The moving disc of an electromagnetic clutch: pulled down, it grips a rotor; let go, it rises against a brake lip.

Datum is the rotor's flat friction face and its axis. That face runs from radius 36 to 74.5. It has two rows of 6 mm flux slots, at radius 47 and 67.5, and the disc must send the flux, 2.4 mWb, down again between them, so that it crosses the gap four times. The released gap is 0.4 mm. The lip bears on the disc's top from radius 71 outwards, with its underside 6.2 mm above the datum.

Six packs of leaf springs are riveted on top, at radius 61.74, the first at 65.1° and then every 60°. Rivets are 5 mm, with tails 7.5 mm across and 1.6 high on the underside, gripping 2 mm of steel. Tails must never touch the rotor, even after 1 mm of wear.

Slip torque reaches 130 N m. The faces run dry, outdoors. 50,000 yearly.

Gap and lip height fix the thickness at 5.8 mm, so the disc is pierced and blanked from 6.5 mm DD11 and its friction face is skimmed flat. A 6 mm sheet may come 0.2 mm or more too thin, which would leave nothing to skim. Low-carbon steel carries flux well. At radius 47 the section is 2π × 47 × 5.8 = 1,713 mm², which takes 2.4 mWb at 1.4 T. Zinc plating slows rust.

The ring matches the rotor, 149 mm outside and 72 mm inside. One row of six arc slots, 6 mm wide at radius 57.5, lies between the rotor's two rows and forces most of the flux back across the gap.

The slots are separated by 9 mm bridges, placed at the rivet angles because the rivets' counterbores reach into the slots' band. The six bridges also carry flux straight past the slots. Each has least steel across its counterbore, 1.35 mm at full thickness on either side and 7.6 mm of the 2 mm floor: 2 × 1.35 × 5.8 + 7.6 × 2 = 31 mm². All six, 186 mm², saturate at about 2 T and so take about 0.4 mWb. So only about 2.0 of the 2.4 mWb makes the two middle crossings, a sixth short of the need. With only 1.35 mm of steel between counterbore and slot, the bridges can hardly be narrowed. Instead, the rotor's poles and the coil must be enlarged to send 2.8 mWb into the disc, which takes it at 1.6 T at radius 47. The clutch's torque must be worked out with the flux at each crossing before the disc is made. Each rivet has a 5.2 mm hole and a 9 mm counterbore from the friction face, 3.8 mm deep. That leaves the 2 mm floor to grip. The tail ends 2.2 mm below the surface, so after 1 mm of wear it is still 1.2 mm clear.

The part in FreeCAD (millimetres):

```python
"""Armature. z = 0 is its own friction face, 0.4 mm above the rotor's when released; +Z points to the brake lip."""

from math import atan2, cos, degrees, hypot, radians, sin

import FreeCAD as App
import Part
from FreeCAD import Vector

ARMATURE_T = 5.8
POLE_BORE = 72
LEAVES = 6
LEAF_R = 26
LEAF_L = 56
ARMATURE_D, ARMATURE_SLOT_R, ARMATURE_SLOT_W, ARMATURE_BRIDGE, COUNTERBORE = 149, 57.5, 6, 9, 9
RIVET_HOLE = 5.2
FLOOR_T = 2
RIVET_R, RIVET_ANGLE = hypot(LEAF_R, LEAF_L), degrees(atan2(LEAF_L, LEAF_R))


def polar(r, angle):
    return Vector(r * cos(radians(angle)), r * sin(radians(angle)), 0)


def flux_slot(r, width, bridge, start):
    """A flux slot that follows a bridge at the angle start."""
    land = degrees((bridge + width) / r)
    first, last = start + land / 2, start + 360 / LEAVES - land / 2
    middle = (first + last) / 2
    inner, outer = r - width / 2, r + width / 2
    last_tip = polar(r, last) + polar(width / 2, last + 90)
    first_tip = polar(r, first) + polar(width / 2, first - 90)
    arcs = [
        Part.Arc(polar(outer, first), polar(outer, middle), polar(outer, last)),
        Part.Arc(polar(outer, last), last_tip, polar(inner, last)),
        Part.Arc(polar(inner, last), polar(inner, middle), polar(inner, first)),
        Part.Arc(polar(inner, first), first_tip, polar(outer, first)),
    ]
    wire = Part.Wire([arc.toShape() for arc in arcs])
    return Part.Face(wire).extrude(Vector(0, 0, ARMATURE_T))


part = Part.makeCylinder(ARMATURE_D / 2, ARMATURE_T).cut(Part.makeCylinder(POLE_BORE / 2, ARMATURE_T))

for i in range(LEAVES):
    part = part.cut(
        flux_slot(ARMATURE_SLOT_R, ARMATURE_SLOT_W, ARMATURE_BRIDGE, RIVET_ANGLE + i * 360 / LEAVES)
    )

for i in range(LEAVES):
    rivet = polar(RIVET_R, RIVET_ANGLE + i * 360 / LEAVES)
    part = part.cut(Part.makeCylinder(RIVET_HOLE / 2, ARMATURE_T, rivet))
    part = part.cut(Part.makeCylinder(COUNTERBORE / 2, ARMATURE_T - FLOOR_T, rivet))

result = part
Part.show(result)
```
